The bare steel front wall of a robot's battery bay needs a cover that closes off its face and looks finished. Heights are from the floor, widths from the centreline. The wall lies between side plates whose inner faces are at ±122 mm. A 25 mm cross shaft below reaches up to 108.5 mm, and the upper shroud begins at 278 mm. The shroud's nose plate hangs lower on the centreline: a tongue 26 mm wide reaches down to 265 mm, with its back 78 mm in front of the wall. A 22 mm wide bracket is screwed to the wall on the centreline between 126 and 246 mm and reaches 108 mm forward; farther out it spans 82 to 259 mm, so it goes on after the cover, which must stay behind its front. The wall offers M5 threads at ±104 mm, 121 mm up. The cover carries no load beyond knocks. Ten are made a year.

At ten a year a vacuum-formed ABS skin needs only one raised tool, so the cover is a single 2.5 mm shell with a flat rim. The rim is 242 mm wide and runs from 110 to 276 mm, which leaves 1 mm at each side plate and 1.5 mm over the shaft.

The middle rises a little over 80 mm in flat facets, which stiffen the thin sheet. Its side and top walls lean 5° or more so that it leaves the tool; the walls of the two sunk panels lean further. Outer edges are rounded to 8 mm, since sharp corners thin the sheet.

After forming, the router cuts a slot 27 mm wide and 148 mm high, which clears the bracket by 2.5 mm on each side and lets it reach the wall once the cover is on. Two 5.5 mm holes in the rim take the screws. Both sit low, and the nose plate, 0.8 mm in front of the cover's upper slope, stops the free top edge from tipping forward.

CAD program (build123d, mm):

```python
"""Front cover."""

import functools
from build123d import *

SIDES = (1, -1)  # left, right
CLEAR = {2.5: 2.9, 3: 3.4, 4: 4.5, 5: 5.5, 6: 6.6, 8: 9}
FRAME_X = 122
SHROUD_WALL = 2.5
CREASE = 4
APRON_Z, APRON_DEPTH = (110, 276), 86
APRON_FACETS = [((0, 262, APRON_DEPTH), (0.17, -0.11, 1)), ((0, 254, APRON_DEPTH), (0.1, 1, 1.2)), ((0, APRON_Z[1], 0), (0, 1, 0.1)), ((118, 270, 0), (1, -0.05, 0.09)), ((0, 113, 0), (0.36, -1, 0.2))]
APRON_PANEL = [((0, 262, APRON_DEPTH - 7), (-0.17, 0.11, -1)), ((42, 200, 60), (-1, 0.06, -0.4)), ((94, 200, 60), (1, -0.1, -0.4)), ((60, 238, 60), (0, 1, -0.4)), ((44, 152, 60), (0.4, -1, -0.4))]
APRON_SCREWS = [(s * 104, 121) for s in SIDES]
FIN_W = 22
FIN_FOOT = (126, 246)


def faceted(facets, edge, inset=0, mirrored=True):
    """A convex body bounded by flat facets, with its edges rounded; inset moves every face inward."""
    core = Solid.make_box(1200, 1200, 1200, Plane((-600, -600, -500)))
    for (x, y, z), (a, b, c) in facets:
        for s in SIDES[:1 + (mirrored and a != 0)]:
            way = Vector(s * a, b, c).normalized()
            core = core.split(Plane(Vector(s * x, y, z) - way * edge, z_dir=way), Keep.BOTTOM)
    return core.offset_3d(None, edge - inset, kind=Kind.ARC)


def creases(body, above):
    """The edges over a height at which a body's faces meet at an angle."""
    faces = {}
    for face in body.faces():
        for edge in face.edges():
            faces.setdefault(edge, []).append(face)
    return [edge for edge, pair in faces.items() if len(pair) == 2 and edge.length > 0.01 and (at := edge @ 0.5).Z > above and pair[0].normal_at(at).get_angle(pair[1].normal_at(at)) > 3]


@functools.cache
def apron_body(inset):
    """The front cover's form: x across from the centreline, y upward from the floor, z forward from the bay's front wall."""
    panel = faceted(APRON_PANEL, 3, -inset, mirrored=False)
    with BuildPart() as p:
        add(faceted(APRON_FACETS + [((0, 0, -30), (0, 0, -1))], 8, inset))
        add([panel, panel.mirror(Plane.YZ)], mode=Mode.SUBTRACT)
        fillet(creases(p.part, 0), CREASE - inset)
    return p.part


def apron_slot():
    with BuildSketch() as s:
        with Locations((0, sum(FIN_FOOT) / 2 + 2)):
            RectangleRounded(FIN_W + 5, FIN_FOOT[1] - FIN_FOOT[0] + 28, 8)
    return s.sketch


with BuildPart() as p:
    with Locations((0, APRON_Z[0])):
        Box(2 * FRAME_X - 2, APRON_Z[1] - APRON_Z[0], SHROUD_WALL, align=(Align.CENTER, Align.MIN, Align.MIN))
    add(apron_body(0))
    add(apron_body(SHROUD_WALL), mode=Mode.SUBTRACT)
    split(bisect_by=Plane.XY)
    extrude(apron_slot(), APRON_DEPTH + 5, dir=(0, 0, 1), mode=Mode.SUBTRACT)
    with Locations(*APRON_SCREWS):
        Hole(CLEAR[5] / 2, 5)

result = p.part
```
